- Carries a robot joint's torque from its main bearing to the next link: 138 N m in a brake stop, both ways and without play. 3,000 a year.
- Datum: the link's face, z toward the drive, mm.
- Link: 72 pilot bore, 3 deep; ten M4 threads on an 82 circle from 9°; 3 mm dowel at 27°. Its screws are driven from the drive's side.
- Bearing's inner ring, face at z 6: twelve M4 threads on a 36 circle, 5.7 kN each; six 3 mm pin holes on a 43 circle from 15°; in the middle a 24 recess, 4.2 deep, with grease behind it.
- A rubber seam ring with a 90 bore fits over the rim.
- On the axis: a cable tube, 15 outside and 13 inside, starts at z 2 and turns with the flange. From the link's side comes a snap-in bush for a 15 hole, with barbs 15.6 across, 2 to 3 mm in from the face it seats on.

Everything here is round about one axis, so it is turned from bar and drilled. The screws choose the alloy: 5.7 kN under an M4 head is about 250 MPa on the ring of metal below it. That is close to the yield of 6061, so I take 7075-T6.

The twelve screws hold 12 × 5.7 × 0.12 × 18 = 148 N m by friction, just above the 138 asked. Six spring pins share the joint and leave no play.

The disc is 90 across and 6 thick, with a 2 mm pilot toward the link. The bearing screws go in from that side, in counterbores 4.5 deep, so their heads lie below the pilot's face.

Toward the drive, a hub 4 long enters the bearing's recess. An O-ring groove round it keeps the grease in. The hub's bore, 15.05, gives the cable tube 8 mm of length for its bond. In front of a 13 mm ledge, an undercut of 15.8 takes the bush's barbs.

The part in CadQuery (millimetres):

```python
"""Large output flange."""

import math
import cadquery as cq

CLEAR = {2: 2.4, 2.5: 2.9, 3: 3.4, 4: 4.5, 5: 5.5, 6: 6.6}
HEAD = {2: 3.8, 2.5: 4.5, 3: 5.5, 4: 7, 5: 8.5, 6: 10}  # ISO 4762
SLIP = 0.04
BOND = 0.05
EDGE, LEAD = 0.3, 0.5  # broken edge, lead-in
DOWEL = 3
DRIVE_PIN = 3
WALL = 4
GLAND_WIDTH = 1.5
GLAND = 0.8
GLAND_AT = 1.2
PILOT_LENGTH = 2
HUB_LENGTH = 4
TUBE_AT = 2
BUSH_LENGTH = 3
BUSH_BARB = 0.3
BUSH_LEDGE = 2


class Large:
    """One size of joint."""

    od = 98
    screw, screws, circle, start, pilot, flange = 4, 10, 82, 9, 72, 6
    hub, hub_circle, hub_screws = 24, 36, 12
    tube, tube_bore = 15, 13
    pin_circle, pins = 43, 6
    bore = od - 2 * WALL


def polar(radius, angle):
    return radius * math.cos(math.radians(angle)), radius * math.sin(math.radians(angle))


def circle(d, count, start=0):
    return [polar(d / 2, start + k * 360 / count) for k in range(count)]


def chamfered(corners):
    """An outline of (r, z) corners; a third number chamfers that corner."""
    points = []
    for before, (r, z, *size), after in zip([corners[-1], *corners], corners, [*corners[1:], corners[0]]):
        for other in (before, after) if size else ():
            part = size[0] / math.dist((r, z), other[:2])
            points.append((r + (other[0] - r) * part, z + (other[1] - z) * part))
        if not size:
            points.append((r, z))
    return points


def coupling_points(j, turn=0):
    return circle(j.circle, j.screws, j.start + turn)


def dowel_point(j, turn=0):
    return polar(j.circle / 2, j.start + turn + 180 / j.screws)


def drive_pin_points(j):
    return circle(j.pin_circle, j.pins, 180 / j.hub_screws)


def bush_groove(j):
    """Root radius, start and end of the groove in the flange that the cable bush snaps into."""
    return j.tube / 2 + BUSH_BARB + 0.1, BUSH_LEDGE - PILOT_LENGTH - 0.2, BUSH_LENGTH - PILOT_LENGTH + 0.1


def output_flange_outline(j):
    hub, top, pilot, seat = (j.hub - SLIP) / 2, j.flange + HUB_LENGTH, (j.pilot - SLIP) / 2, (j.tube + BOND) / 2
    gland, groove = j.hub / 2 - GLAND, j.flange + GLAND_AT
    bush, (root, ledge, web) = (j.tube - SLIP) / 2, bush_groove(j)
    return [(bush, -PILOT_LENGTH, EDGE), (pilot, -PILOT_LENGTH, LEAD), (pilot, 0), (j.bore / 2, 0, EDGE),
            (j.bore / 2, j.flange, EDGE), (hub, j.flange), (hub, groove), (gland, groove), (gland, groove + GLAND_WIDTH),
            (hub, groove + GLAND_WIDTH), (hub, top, LEAD), (seat, top, LEAD), (seat, TUBE_AT), (j.tube_bore / 2, TUBE_AT),
            (j.tube_bore / 2, web), (root, web), (root, ledge), (bush, ledge)]


def hub_counterbore(j):
    """Diameter and depth under the heads that hold the flange to the crossed roller bearing."""
    return HEAD[j.screw] + 0.5, j.screw + 0.5


j = Large

bore, depth = hub_counterbore(j)
hub_points = circle(j.hub_circle, j.hub_screws)

result = (
    cq.Workplane("XZ")
    .polyline(chamfered(output_flange_outline(j)))
    .close()
    .revolve(360, (0, 0, 0), (0, 1, 0))
    .copyWorkplane(cq.Workplane("XY", origin=(0, 0, j.flange + HUB_LENGTH)))
    .pushPoints(coupling_points(j))
    .hole(CLEAR[j.screw])
    .pushPoints([dowel_point(j)])
    .hole(DOWEL + 0.1)
    .pushPoints(drive_pin_points(j))
    .hole(DRIVE_PIN)
    .pushPoints(hub_points)
    .hole(CLEAR[j.screw])
    .copyWorkplane(cq.Workplane("XY", origin=(0, 0, -PILOT_LENGTH)))
    .pushPoints(hub_points)
    .circle(bore / 2)
    .cutBlind(depth)
)
```
